A thruster's lead plugs into the side of a dry underwater hull. The connection has to sit in a recess, so that little of it stands out.
- The hull is 200 mm outside with a 4 mm wall. The recess is welded into it, and must stay below its surface.
- The bulkhead socket has an M10 stem 12 mm long, a 16 mm hexagon and a face O-ring of 11.5 × 1.5 mm. It seats 78 mm from the hull's axis, and is tightened from outside with a socket spanner.
- The mating plug is 13 mm across and ends 25 mm above that seat.
- Inside the hull, stay more than 60 mm from the axis: another tunnel and leads pass there.
- 6 bar of sea water presses on the outside.
- Four to a vehicle, 20 a year.

A square cup milled from 6061 is the least work at 20 a year, and it welds to an aluminium hull. It is 30 mm square outside with 6 mm corners. The 2.5 mm walls leave 25 mm inside, which gives a spanner room round the 16 mm hexagon and leaves 3.5 mm corners that an end mill can cut.

The floor's upper face is the seal seat, 78 mm from the axis. The floor is 10 mm thick, so the M10 thread holds 10 of the stem's 12 mm; its back lies 68 mm from the axis, clear of the 60 mm limit. Water pushes on it with 30 × 30 × 0.6 = 540 N, little for such a thick floor. The rim lies 98.5 mm from the axis. The hull's surface is at 98.9 mm over the cup's edges, so the rim stays just below it and the weld can be dressed flush.

The part in CadQuery (millimetres):

```python
"""Lead pocket. The seal seat lies at z = 0, which is 78 from the hull's axis, and z points out of the hull."""

import cadquery as cq

POCKET_W = 30
POCKET_WALL = 2.5
POCKET_R = 6
POCKET_RIM = 98.5
POCKET_FLOOR, POCKET_BACK = 78, 68  # from the hull's axis
TAP = 10  # threads are plain, at the major diameter

cavity = (
    cq.Workplane("XY")
    .rect(POCKET_W - 2 * POCKET_WALL, POCKET_W - 2 * POCKET_WALL)
    .extrude(POCKET_RIM - POCKET_FLOOR)
    .edges("|Z")
    .fillet(POCKET_R - POCKET_WALL)
)

pocket = (
    cq.Workplane("XY", origin=(0, 0, POCKET_BACK - POCKET_FLOOR))
    .rect(POCKET_W, POCKET_W)
    .extrude(POCKET_RIM - POCKET_BACK)
    .edges("|Z")
    .fillet(POCKET_R)
    .cut(cavity)
    .faces("<Z")
    .workplane(origin=(0, 0, 0))
    .hole(TAP)
)

result = pocket
```
